In a robot's wrist, a belt pulley outside the forearm drives a mitre gear at the centre. One shaft joins them. Distances run outward from the point where the two gear axes cross.

- Mitre gear: bore 8 mm, from 8 to 22 mm, one M4 set screw at 18 mm.
- Two ball bearings, 8 mm bore and 5 mm wide, at 23–28 and 47–52 mm.
- Spacer rings 1 mm thick lie between gear and inner bearing, and between outer bearing and pulley.
- Pulley: bore 8 mm, from 53 to 73.2 mm, two M4 set screws at 56.75 mm, 90° apart. One of them lines up with the gear's screw.
- A cover closes the space at 76.8 mm.
- Torque 1 N m peak, reversing, up to 5,000 rpm. Belt pull 150 N at 67 mm.
- Gear and pulley must come off for repair.
- One per robot, 400 robots a year.

Everything on this shaft has an 8 mm bore, and gear, spacers, bearings and pulley already fix each other endwise. So I leave out shoulders. A plain bar can be ground centreless over its whole length, which gives one true diameter for both bearings.

The shaft is C45, 65 mm long, from 8 to 73 mm, with 0.5 mm chamfers so that bearings and spacers slide on.

Three flats, 0.5 mm deep and 6 mm long, take the set screws: one under the gear and two at 90° under the pulley. They carry the torque, and any burr from a screw stays below the ground surface, so the parts still come off.

The belt pulls 17.5 mm outside the middle of the outer bearing, which gives 2.6 N m and about 52 MPa in an 8 mm section. Torsion at 1 N m adds 10 MPa. Both are low for C45, also where the flats begin.

CAD program (FreeCAD, mm):

```python
"""Cross shaft. The wrist centre is its origin."""

import FreeCAD as App
import Part
from FreeCAD import Vector

PULLEY_HUB = 7.5
FLAT = 0.5  # depth of the flats under set screws
FORK_Y = 52
CROSS_BEARING = (8, 16, 5)
SHIM = (8, 10.5, 1)
MITRE_FRONT = 8
MITRE_SCREW_Z = 18
CROSS_SHAFT_END = 73


def flat(shaft, d, angle, z, length):
    """Mills a flat for a set screw on a shaft along Z."""
    cutter = Part.makeBox(d, d, length, Vector(d / 2 - FLAT, -d / 2, z - length / 2))
    cutter.rotate(Vector(0, 0, 0), Vector(0, 0, 1), angle)
    return shaft.cut(cutter)


SHAFT_D = CROSS_BEARING[0]
FLAT_LENGTH = 6
CROSS_FLATS = [(0, MITRE_SCREW_Z), (0, FORK_Y + SHIM[2] + PULLEY_HUB / 2), (90, FORK_Y + SHIM[2] + PULLEY_HUB / 2)]

shaft = Part.makeCylinder(SHAFT_D / 2, CROSS_SHAFT_END - MITRE_FRONT, Vector(0, 0, MITRE_FRONT))
shaft = shaft.makeChamfer(0.5, [e for e in shaft.Edges if isinstance(e.Curve, Part.Circle)])
for angle, z in CROSS_FLATS:
    shaft = flat(shaft, SHAFT_D, angle, z, FLAT_LENGTH)

result = shaft
Part.show(result)
```
